Two fingers of a prosthetic hand turn on this pin. A second one enters from the opposite side of the knuckle block. Depths are from the block's outer cheek.

- Head recess: 8.0 × 4.6 mm, 2.5 deep, its long side pointing to the palm.
- Block bore: 5.2 mm, up to the block's middle at 40, where the other pin begins.
- Finger slots: 7 wide, centred at 10 and 30. In each turns a tongue 6.4 wide with a 5.4 mm bore, through 80°.
- Ring groove in the bore: 6.6 mm diameter, 15.8 to 19.8, with a 3.5 mm hole to it from the palm side for a release rod.
- Load: up to 260 N across the pin at either finger, when a straight finger is knocked backward. None along it.
- Goes in by hand and comes out for repairs; 100 a year.

260 N can land on either finger, so the pin must be solid at both slots. A split end, the usual snap, would begin 8 to 9 mm before the block's middle, inside the inner finger. The latch therefore sits between the fingers, 16.0 to 24.8 mm from the cheek, where the block surrounds the pin.

The shank is 5 mm. If the block bears over the first 2 mm beside a slot, bending is 130 N × 2.9 mm / 12.1 mm³ = 31 MPa, against about 45 for printed PLA. The shank stops 0.2 mm short of the block's middle.

The latch is 1.2 mm thick and 8.8 long and points back toward the head. Its end slopes at 45° up to a crest 0.6 mm further in, which catches by 0.4 mm in the groove. Its strain going in is 3 × 1.2 × 0.4 / (2 × 8.2²) = 1.1 %; a catch of 0.5 would make it 1.3 %. The oblong head fits its recess either way round. The latch is best turned to the palm as the pin goes in, where the rod can reach it; turned away, it catches too, and only a firm pull on the head frees it. The head stands 2 mm proud, to be gripped when the rod has freed the latch. In the outer finger's wider bore the latch springs out again, and a square end would stick after 9.5 mm, caught by 0.1 to 0.4 mm on the slot's outer wall, 6.5 mm from the cheek. The slope starts inside the shank's own round, so it rides into the block's sharp-edged bore there as the pin is pulled. It also lets a pull of roughly 5 to 15 N free the latch from the groove without the rod; that is hold enough, as no load runs along the pin. The pin is printed solid on a flat, so shank and latch bend along the layers.

CAD program (build123d, mm):

```python
"""Knuckle pin. Along Y: the oblong head stands on y = 0, the floor of its recess, 2.5 under the block's outer cheek; depths run to -Y.
The latch, on -X, faces the palm and the rod's hole. It points back to the head, and its sloped end stands behind the ring groove's outer ledge."""

from math import cos, radians, sin
from build123d import *

SNUG = 0.2  # on a push fit
SOFT = 0.8  # broken outer edges
LEAD = 0.4  # lead-in chamfers
PIN_D = 5
WRIST_PIN_D = 6.5
FLATS = {PIN_D: 4.2, WRIST_PIN_D: 5.4}  # over a pin's flats, on which it is printed
BARB_SLOPE = 0.6  # height and length of the slope on the latch's end, which starts inside the shank's round
BARB_RAMP = 25
HEAD_WIDER = 2.6
END_PLAY = 0.2
KNUCKLE_POCKET = 2.5
KNUCKLE_PROUD = 2
LATCH = 1.2
LATCH_LONG = 8.8
LATCH_GAP = 0.8
KNUCKLE_CATCH = 0.4  # the barb's crest stands so far out of the block's bore
PITCH = 20


def across(y):
    """The side view's plane at y; its normal points to -Y."""
    return Plane.XZ.offset(-y)


def pin_head(d, play=0.0):
    """The outline of a pin's oblong head."""
    with BuildSketch() as head:
        Circle((d + HEAD_WIDER + play) / 2)
        Rectangle(2 * d, FLATS[d] + play, mode=Mode.INTERSECT)
    return head.sketch


KNUCKLE_SEAT = 2 * PITCH - KNUCKLE_POCKET
KNUCKLE_GRIP = KNUCKLE_SEAT - PITCH - (LATCH_LONG - LATCH_GAP) / 2 - END_PLAY

flat, heel, stand = FLATS[PIN_D] / 2, -KNUCKLE_GRIP - END_PLAY, SNUG / 2 + KNUCKLE_CATCH
inner, root, ramp = LATCH - flat, heel - LATCH_LONG, radians(BARB_RAMP)
with BuildPart() as pin:
    with BuildSketch(Plane.XZ):
        Circle(PIN_D / 2)
    extrude(amount=KNUCKLE_SEAT - END_PLAY)
    chamfer(pin.edges().sort_by(Axis.Y)[0], SOFT)
    # the latch's flat back
    with BuildSketch():
        Polygon((-flat, heel), (-PIN_D, heel), (-PIN_D, root + flat - PIN_D), (-flat, root), align=None)
    extrude(amount=PIN_D, both=True, mode=Mode.SUBTRACT)
    # its barb is as round as the pin, so that it passes the bores
    with BuildSketch(across(heel - BARB_SLOPE)) as barb:
        with Locations((-stand, 0)):
            Circle(PIN_D / 2)
        with Locations((inner, 0)):
            Rectangle(PIN_D, 2 * PIN_D, align=(Align.MAX, Align.CENTER), mode=Mode.INTERSECT)
    # toward the head it slopes at 45 degrees, to ride into the block's sharp-edged bore when the pin is pulled
    extrude(amount=BARB_SLOPE / sin(radians(45)), dir=(sin(radians(45)), cos(radians(45)), 0))
    extrude(barb.sketch, amount=(PIN_D / 2 + stand + SNUG - flat) / sin(ramp), dir=(sin(ramp), -cos(ramp), 0))
    # both flats, and the slit with its round root
    with BuildSketch():
        Rectangle(2 * PIN_D, 2 * KNUCKLE_SEAT)
        with Locations((inner + LATCH_GAP / 2, (heel + root + LATCH_GAP) / 2)):
            SlotOverall(LATCH_LONG + LATCH_GAP, LATCH_GAP, rotation=90, mode=Mode.SUBTRACT)
        with Locations((inner + LATCH_GAP / 2, heel)):
            Rectangle(PIN_D, LATCH_GAP, align=(Align.MAX, Align.MIN), mode=Mode.SUBTRACT)
    extrude(amount=flat, both=True, mode=Mode.INTERSECT)
    extrude(Plane.XZ * pin_head(PIN_D), amount=-KNUCKLE_POCKET - KNUCKLE_PROUD)
    chamfer(pin.edges().group_by(Axis.Y)[-1], LEAD)

result = pin.part
```
